- Function: connect one telephone wire to one plug blade, 1.5 A, 750 matings.
- Coordinates (mm): x from the jack's face, y from the middle, z from the bench.
- Plug blade at y -2.55 presses down to z 10.2, at worst 9.9. Contact force at least 1 N.
- Front guide: slot 0.6 wide at y -2.55, x 8.6 to 9.8, closed above at z 11.4. Room under the port: x from 1.2, z 5.1 to 9.4, y to -3.3.
- Tray floor at z 5.1 all the way back; from x 11.5 a plastic deck covers the path and can be grooved to suit.
- Rear pocket: 0.55 x 2.2 at x 22.75, y -8.125, open from below, widening 0.5 degree a side above and below z 12.0.
- Wire: solid copper 0.51 to 0.64, seated at z 12.0, pushed in with 30 N.
- Neighbouring contact: y -1.53 in front, -4.875 behind; keep 0.4 of air.
- Dry rooms. 500,000 a year.

One phosphor bronze strip, 0.45 mm thick, makes the whole path, so there is no joint to solder or loosen. It is stamped and formed in a progressive die, then plated with nickel, gold on the beam and tin on the fork.

- **Spring:** the run folds back through 160 degrees on a 1.5 mm inner radius, and a 7.2 mm beam rises at 20 degrees into the guide slot. The fold adds flexible length in little room. The beam narrows to 0.45 mm, which gives 7.4 A/mm².
- **Run:** flat, just above the tray, and 0.6 mm wide; where it angles out to the pocket it is 0.52 mm square to its length.
- **Fork:** a 0.36 mm slot is narrower than the thinnest copper, so the tines keep pressing. They taper upward to leave room to spread. A V mouth leads the wire in.
- **Holding:** barbs bite 0.1 mm a side into the pocket. A foot of 1.2 x 0.45 mm stands on the tray and takes the 30 N at 56 MPa.

The model, in OpenSCAD:

```openscad
// Contact 1. Spring, flat run and insulation-displacement fork in one strip.

$fn = 96;

eps = 0.01;
draft = 0.5;
play = 0.05;
lean = tan(draft);
floor_z = 5.1;
pin_pitch = 1.02;
tower_x0 = 20.5;
tower_x1 = 25.0;
slot_pitch = 3.25;
seat_z = 12.0;
strip_t = 0.45;
spring_w = 0.45;
run_w = 0.6;
taper_l = 2.0;
fold_x = 3.3;
fold_r = 1.5;
fold_angle = 160;
beam_l = 7.2;
fan_x0 = 12.2;
fan_x1 = 20.2;
bend_r = 1.0;
relief = 0.4;
fork_w = 2.2;
tips_w = 1.7;
fork_slot = 0.36;
mouth_w = 1.2;
mouth_h = 0.9;
fork_top = seat_z + 2.3;
fork_root = seat_z - 3.6;
slot_root_r = 0.15;
spur_z = 7.4;
spur_stagger = 0.35;
bite = 0.1;
fork_x = (tower_x0 + tower_x1) / 2;
run_z = floor_z + play;
fork_bend_x = fork_x - strip_t / 2 - bend_r;
heel_z = run_z + strip_t + bend_r;
fold_z = run_z + strip_t + fold_r;
beam_rise = 180 - fold_angle;

pin = 1;

function pin_y(pin) = (pin - 3.5) * pin_pitch;

function slot_y(pin) = (pin - 3.5) * slot_pitch;

// The run meets its fork at the edge nearer the jack's middle.
function neck_y(pin) = slot_y(pin) - sign(slot_y(pin)) * (fork_w - run_w) / 2;

function reversed(list) = [for (i = [len(list) - 1 : -1 : 0]) list[i]];

// A spring's beam, along and across: it narrows from the fold to pass the plug's slots.
module beam_outline() {
    half = [[-eps, run_w / 2], [0, run_w / 2], [taper_l, spring_w / 2], [beam_l, spring_w / 2]];
    polygon(concat(half, [for (p = reversed(half)) [p[0], -p[1]]]));
}

// A contact's flat run in plan: from the fold, fanning out to the fork's bend.
module run_outline(pin) {
    stations = [
        [fold_x - eps, pin_y(pin)],
        [fan_x0, pin_y(pin)],
        [fan_x1, neck_y(pin)],
        [fork_bend_x + eps, neck_y(pin)]
    ];
    polygon(concat(
        [for (p = stations) [p[0], p[1] - run_w / 2]],
        [for (p = reversed(stations)) [p[0], p[1] + run_w / 2]]
    ));
}

// A slot from z0 to z1 with rounded corners.
module rounded_slot(width, z0, z1) {
    offset(r = slot_root_r)
        offset(delta = -slot_root_r)
            translate([-width / 2, z0])
                square([width, z1 - z0]);
}

// A fork as (y, z): two tapered tines, staggered barbs below their root, and a foot that stands on the tray.
module fork_outline(pin) {
    out = sign(slot_y(pin));
    edge = fork_w / 2;
    neck = run_w - edge;
    spur = edge + lean * (seat_z - spur_z) + bite;

    function tine(side) =
        let (z = spur_z + side * out * spur_stagger)
        [for (p = [[edge, z - 0.2], [spur, z - 0.15], [spur, z], [edge, z + 0.45],
                   [edge, fork_root], [tips_w / 2, fork_top]])
            [side * p[0], p[1]]];

    translate([slot_y(pin), 0])
        mirror([out < 0 ? 1 : 0, 0, 0])
            difference() {
                polygon(concat(tine(-1), reversed(tine(1)), [[edge, floor_z], [-edge, floor_z]]));

                // wire slot and its mouth
                rounded_slot(fork_slot, fork_root, fork_top);
                polygon([
                    [fork_slot / 2, fork_top - mouth_h],
                    [mouth_w / 2, fork_top],
                    [mouth_w / 2, fork_top + eps],
                    [-mouth_w / 2, fork_top + eps],
                    [-mouth_w / 2, fork_top],
                    [-fork_slot / 2, fork_top - mouth_h]
                ]);

                // relief between neck and foot
                translate([neck + relief / 2, 0])
                    rounded_slot(relief, floor_z - relief, heel_z + relief);

                // room for the bend below the neck
                translate([-edge - eps, floor_z - eps])
                    square([edge + eps + neck + relief / 2, heel_z - floor_z]);
            }
}

// The strip bent about an axis along y, from the angle start above +x.
module curl(r, start, angle) {
    rotate([90, 0, 0])
        rotate([0, 0, start])
            rotate_extrude(angle = angle)
                translate([r, -run_w / 2])
                    square([strip_t, run_w]);
}

module run() {
    translate([0, 0, run_z])
        linear_extrude(strip_t)
            run_outline(pin);
}

module fold() {
    translate([fold_x, pin_y(pin), fold_z])
        curl(fold_r, 270 - fold_angle, fold_angle);
}

module beam() {
    translate([fold_x, pin_y(pin), fold_z])
        rotate([0, -beam_rise, 0])
            translate([0, 0, fold_r])
                linear_extrude(strip_t)
                    beam_outline();
}

module bend() {
    translate([fork_bend_x, neck_y(pin), heel_z])
        curl(bend_r, -90, 90);
}

module fork() {
    translate([fork_x - strip_t / 2, 0, 0])
        rotate([90, 0, 90])
            linear_extrude(strip_t)
                fork_outline(pin);
}

union() {
    run();
    fold();
    beam();
    bend();
    fork();
}
```
